The last stretch of a dinosaur's soft foam tail needs a core that people can lean on. Forty are needed a year.

Datum: the rear mouth of the steel clamp block that holds the core.
- The block is 80 mm long, 30 mm wide and 20 mm high, and can be bored to suit. Its axis falls 10.7 degrees toward the rear. A 6 mm cross pin goes through block and core, 12 mm from the block's front end.
- The foam's two halves meet on a line that runs through these points behind and below the datum: 215 and 22 mm, 385 and 86 mm, 525 and 182 mm, 725 and 370 mm. The core lies on that line.
- At the last point the foam is about 60 mm wide.
- A hand may press there with 200 N down or 150 N sideways. The core must spring back.
- Rain may seep into the foam.

The hand makes 200 N × 725 mm = 145 N m at the clamp's mouth. In mild steel, a rod would need over 18 mm just to stay at its yield, and any harder push would leave the tail bent. I use 12 mm spring steel. It sees 145,000/169.6 = 855 MPa, which hardened spring steel bears, and it sinks by about 130 mm and comes back.

The 12 mm rod also leaves 4 mm of steel above and below it in the clamp block, and about 24 mm of foam on each side at its end.

It is bent in one plane along the foam's parting line, with radii of 120 mm. The first straight length fills the clamp and runs on behind it, so no bend begins at the mouth, where the load is highest.

Welding would spoil the temper, so the rod is pinned. The 6 mm cross hole lies 12 mm from the front end, deep in the clamp and away from the highest bending. Paint protects it from damp.

The model, in FreeCAD:

```python
"""Tip rod. X runs forward, Y up and Z across the tail; the middle of the clamp's rear mouth lies at (-1605, 1182.5, 0)."""

import math
import FreeCAD as App
import Part
from FreeCAD import Vector

CURL_X = -935
ARM_PIN = 6
CURL_HUB = 35
TAIL_TUBE_D, TAIL_TUBE = 34, [(CURL_X - CURL_HUB / 2, 1278), (-1600, 1156)]
TIP_ROD, TIP_PATH = 12, [(-1820, 1160), (-1990, 1096), (-2130, 1000), (-2330, 812)]  # 860 MPa with a hand's 200 N at its end
TIP_CLAMP = (30, 20)
TIP_LAP = 80
TIP_PIN = 12


def polar(r, degrees):
    return Vector(r * math.cos(math.radians(degrees)), r * math.sin(math.radians(degrees)), 0)


def heading(v):
    return math.degrees(math.atan2(v.y, v.x))


def through(points, d, radius):
    """A rod that runs from point to point, with bends of one radius."""
    edges = []
    at = points[0]
    for a, corner, b in zip(points, points[1:], points[2:]):
        back, ahead = (a - corner).normalize(), (b - corner).normalize()
        half_turn = (corner - a).getAngle(b - corner) / 2
        taken = radius * math.tan(half_turn)
        inward = (back + ahead).normalize()
        bend_start, bend_end = corner + back * taken, corner + ahead * taken
        middle = corner + inward * (radius / math.cos(half_turn) - radius)
        edges.append(Part.makeLine(at, bend_start))
        edges.append(Part.Arc(bend_start, middle, bend_end).toShape())
        at = bend_end
    edges.append(Part.makeLine(at, points[-1]))
    profile = Part.Wire(Part.makeCircle(d / 2, points[0], points[1] - points[0]))
    return Part.Wire(edges).makePipeShell([profile], True, False)


def tip_rod_points():
    a, b = (Vector(x, y, 0) for x, y in TAIL_TUBE)
    way = heading(b - a)
    end = b + polar((TAIL_TUBE_D + TIP_CLAMP[1]) / 2, way - 90)
    return [end - polar(TIP_LAP, way), end + polar(25, way), *(Vector(x, y, 0) for x, y in TIP_PATH)]


points = tip_rod_points()
start, onward = points[:2]
pin = start + polar(TIP_PIN, heading(onward - start))
tip_rod = through(points, TIP_ROD, 10 * TIP_ROD)
pin_hole = Part.makeCylinder(ARM_PIN / 2, 2 * TIP_ROD, pin - Vector(0, 0, TIP_ROD))

result = tip_rod.cut(pin_hole)
Part.show(result)
```
